- Carries a drone's ignition equipment between two bulkheads, 197 mm apart.
- Datum: centre line, front bulkhead's rear face, tray's top face; x to port, y aft.
- Front bulkhead, 9 mm thick: slots 3.2 mm high at x = ±17, for tabs 16 mm wide. Rear one, 4 mm thick: the same at x = ±42.
- A frame crosses at y = 50 to 59. It supports the tray from below, and its legs rise from x = ±50 outward.
- Behind that frame, brackets leave 124 mm of width.
- Ignition unit, 40 by 58 mm, 140 g, at (22, 40); its 20 mm strap is at y = 36. Battery, 38 by 72 mm, 105 g, at (30, 113), with a 20 mm strap at its middle. Both must be removable.
- Cut-off switch, 14 g, stuck down at (−25, 113).
- A 4 mm vent pipe passes at (−31, 176).
- Load: 6 g. Damp and petrol vapour.
- 200 a year.

The equipment weighs 0.26 kg, so 6 g puts only 15 N on the tray. Plywood 3 mm thick is enough, fits the slots, and needs only a laser and a coat of varnish against damp.

The plate is 120 mm wide, which leaves 2 mm to the bracket on each side. Its tabs are as long as each bulkhead is thick, so they finish flush and locate the tray while the glue sets.

Where the frame's legs rise, each edge has a notch 12 mm deep and 9.2 mm long. The frame comes up into them from below and is bonded on as a third support.

Pairs of slots, 3 by 22 mm, stand at the sides of the ignition unit and the battery. The straps pass down beside the boxes and under the tray, so both come out without tools. The vent pipe has a 4.2 mm hole, a bonding fit. There are also three 22 mm holes.

The model, in CadQuery:

```python
"""Nose tray. The front bulkhead's rear face is y = 169 here, and the tray's top face is z = 3."""

import cadquery as cq

SIDES = (1, -1)
GLUE = 0.1
PLAY = 0.2  # the frame's legs in their notches
PLY_3 = 3
PLY_4 = 4
PLY_9 = 9
HULL = [(160, 84, -86, 72, 0, 2.7, 2.5), (250, 95, -102, 87, 5, 3.1, 3.0), (375, 100, -114, 97, 10, 3.4, 3.2),
        (520, 100, -117, 90, 10, 3.6, 3.2), (700, 88, -101, 76, 10, 4, 3.2), (800, 78, -89, 76, 10, 4, 3.3),
        (900, 68, -76, 71, 10, 4, 3.4), (1100, 48, -53, 59, 12, 4, 3.4), (1300, 31, -32, 48, 14, 4, 3.4),
        (1500, 14, -19, 37, 12, 4, 3.4)]
NOSE_Y = HULL[0][0]
VENT_PIPE = (-31, 345)
VENT_PIPE_D = 4
FIREWALL_BACK = NOSE_Y + PLY_9
GEAR_FORMER_Y = 219
FRONT_FORMER_Y = 366
TRAY_HALF = 60
TAB, INNER_TAB_X, OUTER_TAB_X = 16, 17, 42
GEAR_FORMER_HALVES = (50, 72)
STRAP_W = 20
STRAP_T = 1.2
IGNITION_PACK = (38, 72, 20)
IGNITION_PACK_AT = (30, 282)
IGNITION = (40, 58, 24)
IGNITION_X = 22
IGNITION_STRAP_Y = 205


def tabs(x, y, thick):
    """Two tabs through the former at y."""
    return (
        cq.Workplane("XY")
        .pushPoints([(s * x, y + thick / 2) for s in SIDES])
        .rect(TAB, thick)
        .extrude(PLY_3)
    )


def strap_slots(x, y, width):
    return [(x + s * (width + STRAP_T) / 2, y) for s in SIDES]


tray = (
    cq.Workplane("XY")
    .moveTo(0, (FIREWALL_BACK + FRONT_FORMER_Y) / 2)
    .rect(2 * TRAY_HALF, FRONT_FORMER_Y - FIREWALL_BACK)
    .extrude(PLY_3)
    .union(tabs(INNER_TAB_X, NOSE_Y, PLY_9))
    .union(tabs(OUTER_TAB_X, FRONT_FORMER_Y, PLY_4))
)

tray = (
    tray
    .pushPoints(strap_slots(IGNITION_X, IGNITION_STRAP_Y, IGNITION[0]) + strap_slots(*IGNITION_PACK_AT, IGNITION_PACK[0]))
    .rect(3, STRAP_W + 2)
    .cutBlind(PLY_3)
    .pushPoints([(s * TRAY_HALF, GEAR_FORMER_Y + PLY_9 / 2) for s in SIDES])
    .rect(2 * (TRAY_HALF - GEAR_FORMER_HALVES[0] + 2), PLY_9 + PLAY)  # the gear former's legs pass here
    .cutBlind(PLY_3)
    .pushPoints([(-41, 192), (-41, 246), (41, 342)])
    .circle(11)
    .cutBlind(PLY_3)
    .pushPoints([VENT_PIPE])
    .circle(VENT_PIPE_D / 2 + GLUE)
    .cutBlind(PLY_3)
)

result = tray
```
